The shaft joins a robot's wrist to its forearm. All distances run from the outer face of the wrist's near cheek, where the shaft goes in.

That cheek is 23 mm thick with a 30 mm H7 bore, and the shaft must not turn or creep in it. Next comes a seal for a 30 mm shaft, at 26 to 33 mm. Two taper roller bearings with 25 mm bores follow; their outer faces are at 34 and 100 mm. From the far side a cap presses on the second bearing and reaches 3 mm into its bore. An M10 screw draws the cap up, clamping both bearings' inner rings, and the spacer between them, against the shaft.

When a runaway forearm is stopped, the far cheek, centred at 122 mm, loads the cap with 19 kN; the near cheek sees 4 kN the other way. The wrist must come off for bearing changes. Oil mist around it. Yearly number: 300.

One stepped shaft does it, turned from 42CrMo4 bar as sold, at about 30 HRC, with all fits in one chucking so that they run true.

A head 72 mm across stops it on the near cheek. The next length is 30.04 mm, a press fit in the cheek. Beyond it the diameter drops to 29.97 mm, so only the last 23 mm has to be pressed, and the thinner length is also the seal's track. At 34 mm a shoulder backs the first bearing, and a 24.99 mm journal takes both.

The shaft ends at 96 mm, 1 mm short of the cap's pilot, so the cap presses on the bearing and never on the shaft. An M10 thread, 22 mm deep, takes its screw.

The worst bending is at the far bearing: 19 kN x 30 mm = 570 N m, about 380 MPa in the tapped journal. That is around half of this steel's yield; mild steel would bend.

The model, in OpenSCAD:

```openscad
// Wrist shaft. The head lies under z = 0, on the near cheek, in which the shaft is a press fit.

$fn = 180;
eps = 0.01;

ROD_Y = 85;  // plane of both levelling rods
ROD_GAP = 18;  // from the rods' plane to the wrist's far face
INNER_Y = ROD_Y - ROD_GAP;  // the wrist's far face, from its middle
LEAD_IN = 0.5;
PITCH = 1.5;  // M10
POINT = 0.3;  // a drill's point, in diameters

FIT = 0.03;  // play of a pilot in its seat
PRESS = 0.02;  // the bore's radius is so much smaller than that of the length pressed into it
TAPER_BORE = 25;
TAPER_WIDE = 15;
SEAL_SHAFT = 30;
SEAL_WIDE = 7;
TAPER_SEAT = TAPER_WIDE + SEAL_WIDE + 1;  // depth of the bore for one bearing and its seal
STOCK = 3;  // left on the faces of castings that are machined
CAP_D = 72;
CAP_THICK = 6;
CAP_PILOT = 3;  // reaches into the bearing's bore
FORE_PAD = 41;
WRIST_GAP = FORE_PAD + STOCK;  // the fork stays as cast
SHAFT_LONG = INNER_Y + FORE_PAD - TAPER_SEAT + TAPER_WIDE - CAP_PILOT - 1;
WRIST_CAP_NOSE = INNER_Y - FORE_PAD + TAPER_SEAT - TAPER_WIDE;

head = CAP_D / 2;
tight = SEAL_SHAFT / 2 + PRESS;
seal = (SEAL_SHAFT - FIT) / 2;
journal = (TAPER_BORE - 0.01) / 2;
c = LEAD_IN;
cheek = INNER_Y - WRIST_GAP;

// A tapped hole, down from z = 0.
module tapped_hole(d, depth, pitch) {
    drill = d - pitch;  // size of the drill that goes first
    drilled = depth + 3 * pitch;  // depth of that drill's full diameter
    rotate_extrude()
        polygon([
            [0, eps], [d / 2, eps], [d / 2, -depth],
            [drill / 2, -depth], [drill / 2, -drilled],
            [0, -drilled - POINT * drill]
        ]);
}

module shaft() {
    difference() {
        rotate_extrude()
            polygon([
                [0, -CAP_THICK], [head - 1, -CAP_THICK], [head, 1 - CAP_THICK], [head, 0],
                [tight, 0], [tight, cheek - 1],
                [seal, cheek], [seal, WRIST_CAP_NOSE - c], [seal - c, WRIST_CAP_NOSE],
                [journal, WRIST_CAP_NOSE], [journal, SHAFT_LONG - c],
                [journal - c, SHAFT_LONG], [0, SHAFT_LONG]
            ]);
        translate([0, 0, SHAFT_LONG])
            tapped_hole(10, 22, PITCH);
    }
}

shaft();
```
